The face of a hotel robot's console, which guests touch and lean on. Datum: floor level, the middle plane and the drive wheels' axle, from which y runs forwards.

- It is carried by two 32 mm tubes at x = ±148. Their axes rise at y = -275, lean back 35 degrees from about z = 902 with a 90 mm bend radius, and run level at z = 1194. The face lies 40 mm in front of them. Side plates of 1.5 mm, welded to the tubes, fill the gap and meet the back of the face along its two side edges. Its upright and leaning planes meet at z = 915.
- A cover at the foot ends at z = 486 and must overlap the face.
- Up the slope from z = 915: a lit button of 30 mm at 87, with a 19 mm button 73 to each side; at 196 the middle of a monitor, with a picture of 197 x 148 and a case of 226 x 176.
- On the upright part: a round card reader pad of 45 mm at z = 825; a 16 mm stop button at z = 725 on the right, with a 20 mm nut behind.
- 30 a year.

The face bends in one direction only, so a single sheet can form foot, slope and top without a seam where hands rest. It is 1.5 mm DC01 steel, 316 mm wide, laser cut with all its openings and then rolled at knee and brow. It is welded to the tower and coated with it.

At the knee the outside radius is 130 mm: the tube's 90 plus the 40 between them, so the gap stays even. The brow has 75 mm. The top lies at z = 1213, which leaves 1.5 mm over the tubes. The lower edge, at z = 478, dips 8 mm into the foot's cover.

The window is 202 x 150 mm. It clears the picture and overlaps the monitor's case by 12 mm or more all round, room for a gasket. The buttons have holes of 30.5 and 19.2 mm, and the card pad one of 46. The stop button's 16.2 mm hole is at x = 120, where its nut clears the tube by 2 mm.

CAD program (build123d, mm):

```python
"""Console skin."""

import math
from build123d import *

HOOP_R = 90
HOOP_DEPTH = 40  # from the console's face to the middle of the tube
CONSOLE_W, CONSOLE_T, CONSOLE_Y, CONSOLE_Z0, CONSOLE_Z1, CONSOLE_END_Y = 316, 1.5, -315, 478, 1213, -50
KNEE_Z, LEAN, BROW_R = 915, 35, 75
KNEE_R = HOOP_R + HOOP_DEPTH
UPRIGHT = Plane((0, CONSOLE_Y, 0), (1, 0, 0), (0, -1, 0))  # the face below the knee
SLOPE = Plane((0, CONSOLE_Y, KNEE_Z), (1, 0, 0), (0, -math.cos(math.radians(LEAN)), math.sin(math.radians(LEAN))))
SCREEN = (202, 150)
SCREEN_UP = 196
BUTTON_UP, BUTTON_X, START_D, BUTTON_D = 87, 73, 30, 19
STOP_AT = (120, 725)
CARD_D = 45
CARD_Z = 825
STOP_D = 16  # threaded body in the hole


def bent_strip(path, t, radii):
    """Section of a sheet that lies left of path, with these inside radii at its bends."""
    near = [Vector(p) for p in path]
    ways = [(b - a).normalized() for a, b in zip(near, near[1:])]
    left = [Vector(-w.Y, w.X) for w in ways]
    far = [p + (a + b) * (t / (1 + a.dot(b))) for p, a, b in zip(near, [left[0], *left], [*left, left[-1]])]
    with BuildSketch() as section:
        Polygon(*near, *far[::-1], align=None)
        for i, radius in enumerate(radii, 1):
            outer, inner = (near[i], far[i]) if ways[i - 1].cross(ways[i]).Z > 0 else (far[i], near[i])
            fillet(section.vertices().sort_by_distance(outer)[0], radius + t)
            fillet(section.vertices().sort_by_distance(inner)[0], radius)
    return section.sketch


def slope_y(z, depth=0):
    """y of the leaning face at height z, or of a plane that lies depth behind it."""
    return CONSOLE_Y + depth / math.cos(math.radians(LEAN)) + (z - KNEE_Z) * math.tan(math.radians(LEAN))


def knee(depth):
    return CONSOLE_Y + depth, KNEE_Z - depth * math.tan(math.radians(LEAN / 2))


CONSOLE_PATH = [(CONSOLE_END_Y, CONSOLE_Z1), (slope_y(CONSOLE_Z1), CONSOLE_Z1), knee(0), (CONSOLE_Y, CONSOLE_Z0)]

with BuildPart() as skin:
    extrude(Plane.YZ * bent_strip(CONSOLE_PATH, CONSOLE_T, [BROW_R - CONSOLE_T, KNEE_R - CONSOLE_T]), CONSOLE_W / 2, both=True)
    with BuildSketch(SLOPE):
        with Locations((0, SCREEN_UP)):
            RectangleRounded(*SCREEN, 2)
        with Locations((0, BUTTON_UP)):
            Circle((START_D + 0.5) / 2)
            with GridLocations(2 * BUTTON_X, 0, 2, 1):
                Circle((BUTTON_D + 0.2) / 2)
    extrude(amount=-CONSOLE_T, mode=Mode.SUBTRACT)
    with BuildSketch(UPRIGHT):
        with Locations((0, CARD_Z)):
            Circle((CARD_D + 1) / 2)
        with Locations(STOP_AT):
            Circle((STOP_D + 0.2) / 2)
    extrude(amount=-CONSOLE_T, mode=Mode.SUBTRACT)

result = skin.part
```
